Your part is the turning face of a small rotary actuator, the one customers screw their load to. Depths are below the load face.

Load: eight M5 screws on a 32 mm circle, a 20 mm spigot up to 3.5 mm long, and a 3 mm pin on the same circle, midway between two screws. A 5 mm passage stays open through the centre.

Below, the steel shaft's head is 19.98 mm in diameter with its top at 12 mm. It has six M2.5 threads at radius 6 and a 2 mm timing pin at radius 7.5, midway between two of them and standing out 3 mm. Round the head, at 15 mm, lies the bearing's inner ring (20 to 23.8 mm), which this part must clamp. A fixed collar, 46 mm across, has its top at 8.5 mm and a 23.4 mm bore; air is sucked in there, so leave a gap of about 0.2 mm.

Torque reaches 1.98 Nm. The angle must be readable at the rim. Quantity: 3,000 yearly.

A 45 mm disc with a hub suits turning, and 6061-T6 keeps the swinging mass low. The disc is 8 mm thick: it clears the collar by 0.5 mm and gives the M5 threads their full 8 mm.

The hub is 23 mm in diameter, for the 0.2 mm suction gap, and ends on the bearing's inner ring. Its 20 mm register is 3.3 mm deep over a head 3 mm high. The 0.3 mm left over makes the six screws clamp the ring before the floors can meet.

The load's recess is 4 mm deep. A 19 mm well inside it goes down to 6.5 mm, so the 2.5 mm screw heads stay below the spigot. If the timing pin took all the torque, it would carry 1,980 / 7.5 = 264 N, or 84 MPa.

The load's pin has a slot 5 mm long. Eighty ticks round the rim, 4.5 degrees apart, are open at the lower edge for a small cutter.

CAD program (build123d, mm):

```python
"""Table. The load face is z = 0."""

from math import radians, tan
from build123d import *

M5 = (5, 0.8, 4.2)
CLEAR_M2_5 = 2.9
BREAK = 0.3  # chamfer on ends and mouths
PIN_DEPTH = 3.6
PIN_SLIP_D = 2.05
UPPER = (20, 32, 7, 23.8)
UPPER_Z = 32
UPPER_TOP = UPPER_Z + UPPER[2]
NIP = 0.3  # the register's floor stands this far off the shaft's head, so that the screws always clamp the bearing's inner ring
HOLLOW_D = 5
HEAD_Z = 42
PIN_R = 7.5
TABLE_D, TABLE_T, TABLE_Z, TABLE_CHAMFER = 45, 8, 54, 1
RECESS_D, RECESS_DEPTH, WELL_D, WELL_DEPTH = 20, 4, 19, 6.5  # the recess is the load's H9 register
LOAD_PCD, LOAD_HOLES = 32, 8
SLOT_W, SLOT_L, SLOT_DEPTH, SLOT_ANGLE = 3, 5, 3.5, 22.5  # for a 3 mm dowel
TABLE_SCREWS = (6, 6, 30)  # radius, count, first angle
TICKS = [(80, 3, 0.2), (8, 5, 0.4)]  # count, length, depth
TICK_D = 1  # round-bottomed ticks
HUB_D = 23
HUB_L, REGISTER_DEPTH = TABLE_Z - UPPER_TOP, HEAD_Z + NIP - UPPER_TOP
UP, DOWN = (Align.CENTER, Align.CENTER, Align.MIN), (Align.CENTER, Align.CENTER, Align.MAX)


def facing(at, normal):
    """A place whose z axis points out of a face."""
    return Plane(at, z_dir=normal).location


def drilled(d, depth, flat=False):
    """A hole down from z = 0 with a 118 degree point, or a flat floor."""
    with BuildPart() as hole:
        Cylinder(d / 2, depth, align=DOWN)
        if not flat:
            with Locations((0, 0, -depth)):
                Cone(0, d / 2, d / 2 / tan(radians(59)), align=DOWN)
    return hole.part


def rim(part, d, at, axis="Z"):
    """The round edges of diameter d at a place along an axis."""
    return [e for e in part.edges().filter_by(GeomType.CIRCLE)
            if abs(2 * e.radius - d) < 0.01 and abs(getattr(e.arc_center, axis) - at) < 0.01]


with BuildPart() as table:
    Cylinder(TABLE_D / 2, TABLE_T, align=DOWN)
    Cylinder(HUB_D / 2, HUB_L, align=DOWN)
    for d, depth in ((RECESS_D, RECESS_DEPTH), (WELL_D, WELL_DEPTH), (HOLLOW_D, HUB_L)):
        Cylinder(d / 2, depth, align=DOWN, mode=Mode.SUBTRACT)
    chamfer(rim(table, TABLE_D, 0) + rim(table, RECESS_D, 0), TABLE_CHAMFER)
    with Locations((0, 0, -HUB_L)):  # register on the shaft's head
        Cylinder(UPPER[0] / 2, REGISTER_DEPTH, align=UP, mode=Mode.SUBTRACT)
    with Locations(facing((PIN_R, 0, REGISTER_DEPTH - HUB_L), (0, 0, -1))):  # timing pin
        add(drilled(PIN_SLIP_D, PIN_DEPTH), mode=Mode.SUBTRACT)
    with PolarLocations(LOAD_PCD / 2, LOAD_HOLES):
        Hole(M5[0] / 2)
    with PolarLocations(*TABLE_SCREWS):
        Hole(CLEAR_M2_5 / 2)
    with BuildSketch():
        with PolarLocations(LOAD_PCD / 2, 1, SLOT_ANGLE):
            SlotOverall(SLOT_L, SLOT_W)
    extrude(amount=-SLOT_DEPTH, mode=Mode.SUBTRACT)
    chamfer(table.edges(Select.LAST).group_by(Axis.Z)[-1], BREAK)
    for count, length, depth in TICKS:
        with Locations((0, 0, -TABLE_T)), PolarLocations((TABLE_D + TICK_D) / 2 - depth, count):
            Cylinder(TICK_D / 2, length, align=UP, mode=Mode.SUBTRACT)

result = table.part
```
